Small flat parts, 5 to 25 mm, are shaken apart in this tray. A camera sees them from above, and a suction nozzle picks them. Datum: centre of the frame's top; x runs forward.

- The frame is 280 x 192. A backlight of 210 x 170, centred at x 20, lies flush in it and must shine through.
- M4 threads in the frame: (133, 0) and (-133, ±90).
- A chute 126 wide drops parts from 37 up; its underside is at 35. It ends at x -153. A fixed wall stands at x -166.
- The tray is shaken by ±1.5 mm and tips by 0.6°. It may weigh 0.8 kg.
- The nozzle has a flange of 7.5 mm radius, 13 mm above its tip. The arm's joints hang lowest, down to 29 mm above the tip.
- Parts must not jump out or stick.
- 150 a year, without a mould.

Light has to pass the floor while parts slide on it. Natural acetal does both, and at this volume the tray is milled from plate.

The floor is 4 mm thick. Walls rise 24 mm above it to hold jumping parts, and with the tip on the floor the arm's joints still clear them by 5 mm. An 8 mm cove runs round the floor. It keeps a part's centre about 8 mm from the wall, so the nozzle's 7.5 mm flange just fits.

At the back, a bay reaches out to x −162, 4 mm from the fixed wall. Inside it is 128 mm wide and ends at x −158, so it catches what falls from the chute.

The front rim is 15 mm wide and the side rims 11 mm, enough for sunk M4 heads. The back wall is only 4 mm thick. The tray weighs about 0.66 kg.

CAD program (OpenSCAD, mm):

```openscad
// Long tray. Reaches back under the end of the chute.

$fn = 96;
eps = 0.01;

CLEAR = 4.5;            // M4
COUNTERBORE = [8, 4.5]; // diameter, depth
FEEDER = [280, 192];
TRAY_HEIGHT = 28;
TRAY_FLOOR = 4;
TRAY_RIM = 15;
LIT = [210, 170];
TRAY_EDGE = 7;
TRAY_COVE = 8;  // the cove keeps parts so far from the walls that the nozzle's flange clears them
BAY = [22, 136];  // the loading bay, under the end of the chute
BAY_WALL = 4;
LONG_TRAY_SCREWS = [
    [FEEDER[0] / 2 - TRAY_EDGE, 0],
    for (side = [-1, 1]) [TRAY_EDGE - FEEDER[0] / 2, side * (FEEDER[1] / 2 - 6)]
];

back_rim = BAY_WALL;
front = FEEDER[0] / 2;
back = -FEEDER[0] / 2;
steps = $fn / 4;  // facets in a quarter turn

function xy(p) = [p[0], p[1]];
function unit(v) = v / norm(v);

// Arc at the square corner p between a and b, on an outline moved inwards by inset.
function corner_arc(a, p, b, r, inset) =
    let (
        u = unit(a - p),
        v = unit(b - p),
        centre = p + r * (u + v),
        turn = sign(cross(p - a, b - p)),
        radius = r - turn * inset
    )
    [for (i = [0:steps])
        let (t = 90 * i / steps)
        centre - radius * (v * cos(t) + u * sin(t))];

// Points of a counterclockwise outline of [x, y, corner radius].
function outline(points, inset = 0) =
    let (n = len(points))
    [for (i = [0:n - 1])
        each corner_arc(xy(points[(i + n - 1) % n]), xy(points[i]),
                        xy(points[(i + 1) % n]), points[i][2], inset)];

function plan(front, back, half, bay_half, corner, knee) =
    let (side = [
        [front, half, corner],
        [back, half, corner],
        [back, bay_half, knee],
        [back - BAY[0], bay_half, corner]
    ])
    [each side, for (i = [3:-1:0]) [side[i][0], -side[i][1], side[i][2]]];

// A pocket from z = 0 up, with a cove around its floor.
module coved_pocket(points, height, cove) {
    layers = [  // inset, z
        for (i = [0:steps])
            let (t = 90 * i / steps)
            [cove * (1 - sin(t)), cove * (1 - cos(t))],
        [0, height]
    ];
    n = len(outline(points));
    top = (len(layers) - 1) * n;

    polyhedron(
        points = [for (l = layers) for (p = outline(points, l[0])) [p[0], p[1], l[1]]],
        faces = [
            [for (i = [0:n - 1]) i],
            [for (i = [n - 1:-1:0]) top + i],
            for (k = [0:len(layers) - 2]) for (i = [0:n - 1])
                let (a = k * n + i, b = k * n + (i + 1) % n)
                each [[a, a + n, b + n], [a, b + n, b]]
        ],
        convexity = 6
    );
}

// Screw hole through the tray, counterbored from the top.
module counterbore() {
    translate([0, 0, -eps])
        cylinder(d = CLEAR, h = TRAY_HEIGHT + 2 * eps);
    translate([0, 0, TRAY_HEIGHT - COUNTERBORE[1]])
        cylinder(d = COUNTERBORE[0], h = COUNTERBORE[1] + eps);
}

difference() {
    linear_extrude(TRAY_HEIGHT)
        polygon(outline(plan(front, back, FEEDER[1] / 2, BAY[1] / 2, 6, 9)));

    translate([0, 0, TRAY_FLOOR])
        coved_pocket(
            plan(front - TRAY_RIM, back + back_rim, LIT[1] / 2, BAY[1] / 2 - BAY_WALL, TRAY_COVE + 1, 10),
            TRAY_HEIGHT, TRAY_COVE);

    for (spot = LONG_TRAY_SCREWS)
        translate(spot)
            counterbore();
}
```
